In a toy's drawing arm, a forearm lies on the end of an upper arm and swings freely about this pin. Two per toy make 100,000 a year. Heights are from the upper arm's top face.

- Forearm: from +0.05 to +5.5 mm, with a 5.1 mm bore. The bore opens at the top into a recess 13.3 mm across and 1.25 mm deep.
- Upper arm: a seat 2 mm deep and 5.05 mm across, with two flats 3.85 mm apart. Its floor is 1.8 mm thick and has a 2.4 mm hole, reachable from below.
- The forearm turns through about 90 degrees with hardly any friction. Play goes straight into the drawn line, so keep it near 0.1 mm.
- The pin itself must not turn, or it works loose.
- A child may pull the forearm upward with 67 N.
- The top is in plain view and should end flush.

Low friction against a plastic arm, without a separate bush, points to acetal. At 100,000 a year it is moulded.

The shank is 5 mm across in a 5.1 mm bore. It is 4.3 mm long up to the head, and the forearm is 4.2 mm thick there, so 0.1 mm of end play remains when the pin is tight. Clamping the pin therefore never clamps the joint.

Below the shank, the foot has two flats 3.8 mm apart that keep it from turning in its seat. A 1.7 mm hole runs up through foot and shank for a 2.2 mm thread-forming screw from below, so the top shows no screw.

The head is 13 mm across and 1.2 mm thick and fills the recess flush. Under a 67 N pull it is sheared over 3.14 x 5 x 1.2 = 19 mm², at 3.6 MPa. Bending governs: the forearm bears on the head 2.3 mm outside the shank on average, and 67 x 2.3 = 154 N mm on a section of 3.14 x 5 x 1.2² / 6 = 3.8 mm³ gives 41 MPa. Acetal yields at about 60 MPa, so the head holds. Its rim has a small flat, set back 0.4 mm, where the gate mark cannot rub on the forearm.

The part in CadQuery (millimetres):

```python
"""Elbow pin, head up; the upper arm's top face is at z = 49.5."""

import math
import cadquery as cq

DRAFT = 1
GATE_ROOM = 0.4  # a gated edge is set back by this, so that its vestige touches nothing
ELBOW_SPLIT = 49.5
ELBOW_TOP = 55
ELBOW_PIN_D = 5
ELBOW_HEAD_D = 13
ELBOW_HEAD_T = 1.2
ELBOW_SEAT = 2
ELBOW_FLATS = 3.8  # across the pin's foot, so that its screw can't turn it

r, head, low, under = ELBOW_PIN_D / 2, ELBOW_HEAD_D / 2, ELBOW_SPLIT - ELBOW_SEAT, ELBOW_TOP - ELBOW_HEAD_T

pin = (
    cq.Workplane("XZ")
    .polyline([(0, ELBOW_TOP), (head - 0.25, ELBOW_TOP), (head, ELBOW_TOP - 0.25), (head, under), (r, under), (r, ELBOW_SPLIT), (0, ELBOW_SPLIT)])
    .close()
    .revolve(360, (0, 0), (0, 1))
)

# The foot of the elbow pin with its two flats
y = ELBOW_FLATS / 2
x = math.sqrt(r**2 - y**2)
foot = (
    cq.Workplane("XY", origin=(0, 0, low))
    .moveTo(-x, -y)
    .lineTo(x, -y)
    .threePointArc((r, 0), (x, y))
    .lineTo(-x, y)
    .threePointArc((-r, 0), (-x, -y))
    .close()
    .extrude(ELBOW_SEAT)
    .faces("<Z")
    .edges()
    .chamfer(0.3)
)

screw_hole = cq.Workplane("XY", origin=(0, 0, low)).circle(1.7 / 2).extrude(under - low)

# a flat for the gate
flat = GATE_ROOM - head
more = ELBOW_HEAD_T * math.tan(math.radians(DRAFT))
gate = (
    cq.Workplane("XZ")
    .polyline([(-ELBOW_HEAD_D, under), (flat, under), (flat + more, ELBOW_TOP), (-ELBOW_HEAD_D, ELBOW_TOP)])
    .close()
    .extrude(head, both=True)
)

result = pin.union(foot).cut(screw_hole).cut(gate)
```
